Ten a year are needed of a delivery cart's highest shelf, which carries a food tray and the emergency stop. Take its centre as datum, with y toward the rear. It spans side panels 282 mm apart and is 250 mm deep. Each panel has a groove 7.7 mm high, 210 mm long and 3.3 mm deep, whose lower edge is level with the shelf's underside, and holes for 2.5 mm wood screws at y = -85, 0 and 85, 4.5 mm above that underside. The removable tray has four feet, 12 mm across and 2 mm high, at x = ±100 and y = -78 and 62; it must not slide, and its base should lie flat. The stop's housing stands on top and takes 2.9 x 13 mm screws from below at x = 77.5 and 122.5, y = 113. Goods weigh up to 3 kg, and spills are wiped off.

A 9 mm plywood board is stiff enough: 30 N at mid-span bends it 0.13 mm over 282 mm, taking 7 GPa. It is routed and painted.

Each end has a tongue 200 mm long and 3 mm proud, cut from above to 7.5 mm. Cutting to a set thickness makes it fit the 7.7 mm groove even when the sheet varies. Three 1.8 mm pilot holes in each end take the side screws.

The tray's feet drop into round recesses 14 mm across and 2.5 mm deep. They are deeper than the feet, so the tray's base lies on the board while the feet only locate it, and 1 mm of room all round makes it easy to set down.

The two housing holes are 3.4 mm, counterbored 6.5 x 2.5 mm from below. That sinks the heads out of the way of goods underneath and leaves 6.5 mm of each screw for the housing.

CAD program (build123d, mm):

```python
"""Top shelf."""

from build123d import *

ply = 9
body_w = 300
body_d = 250
body_front = -71
inner_w = body_w - 2 * ply
body_y = body_front + body_d / 2
tongue, tongue_l, tongue_t, router_r = 3, 200, 7.5, 2.5  # stopped housings; the tongues are cut to thickness, whatever the sheet's
housing_l = tongue_l + 10
pilot_d = 1.8
pilot_deep = 15
shelf_screws = (-85, 0, 85)  # from the middle of the depth
tray_y = body_y - 8
tray_feet, tray_foot_d, tray_foot_h = (200, 140), 12, 2
tray_recess = (tray_foot_d + 2, tray_foot_h + 0.5)
hole = {3: 3.4, 4: 4.5, 5: 5.5, 6: 6.6, 8: 9}  # clearance holes
stop_x = 100
stop_y = 167
pod_screw_x = 22.5
pod_sink = (6.5, 2.5)
sides = (-1, 1)
corners = [(s, e) for e in sides for s in sides]  # side and end: left front, right front, left rear, right rear
low = (Align.CENTER, Align.CENTER, Align.MIN)
tray_recesses = [(s * tray_feet[0] / 2, tray_y - body_y + e * tray_feet[1] / 2) for s, e in corners]
pod_screws = [(stop_x + s * pod_screw_x, stop_y - body_y) for s in sides]


def tongued(y0, y1, front_tongue=False):
    """Corners (x, y, radius) of a board between the sides, anticlockwise, with a tongue for each housing."""
    x, t = inner_w / 2, tongue_l / 2
    right = [(x, y0, 0), (x, -t, router_r), (x + tongue, -t, 0), (x + tongue, t, 0), (x, t, router_r), (x, y1, 0)]
    front = [(-t, y0, router_r), (-t, y0 - tongue, 0), (t, y0 - tongue, 0), (t, y0, router_r)] if front_tongue else []
    return right + [(-u, v, r) for u, v, r in reversed(right)] + front


def outline(points):
    """A sketch through corners (x, y, radius)."""
    with BuildSketch() as plan:
        Polygon(*[p[:2] for p in points], align=None)
        for x, y, r in points:
            if r:
                fillet(plan.vertices().sort_by_distance((x, y, 0))[0], r)
    return plan.sketch


def drill(at, along, d, deep):
    """Takes a hole out of the part being built."""
    with Locations(Plane(at, z_dir=along)):
        Cylinder(d / 2, deep, align=low, mode=Mode.SUBTRACT)


def edge_pilots(x, ys):
    for s in sides:
        for y in ys:
            drill((s * x, y, ply / 2), (-s, 0, 0), pilot_d, pilot_deep)


def rebates(places):
    """Takes the board being built down to a tongue's thickness; each place is (x, y, length along x, width along y)."""
    for x, y, length, width in places:
        with Locations((x, y, tongue_t)):
            Box(length, width, ply, align=low, mode=Mode.SUBTRACT)


shelf_outline = tongued(-body_d / 2, body_d / 2)
rebate_w = 2 * tongue
shelf_rebates = [(s * (inner_w + rebate_w) / 2, 0, rebate_w, housing_l + rebate_w) for s in sides]

with BuildPart() as part:
    extrude(outline(shelf_outline), amount=ply)
    rebates(shelf_rebates)
    edge_pilots(inner_w / 2 + tongue, shelf_screws)
    with Locations(*[(x, y, ply) for x, y in tray_recesses]):
        Hole(tray_recess[0] / 2, tray_recess[1])
    with Locations(*[Plane((x, y, 0), z_dir=(0, 0, -1)) for x, y in pod_screws]):
        CounterBoreHole(hole[3] / 2, pod_sink[0] / 2, pod_sink[1], ply)

result = part.part
```
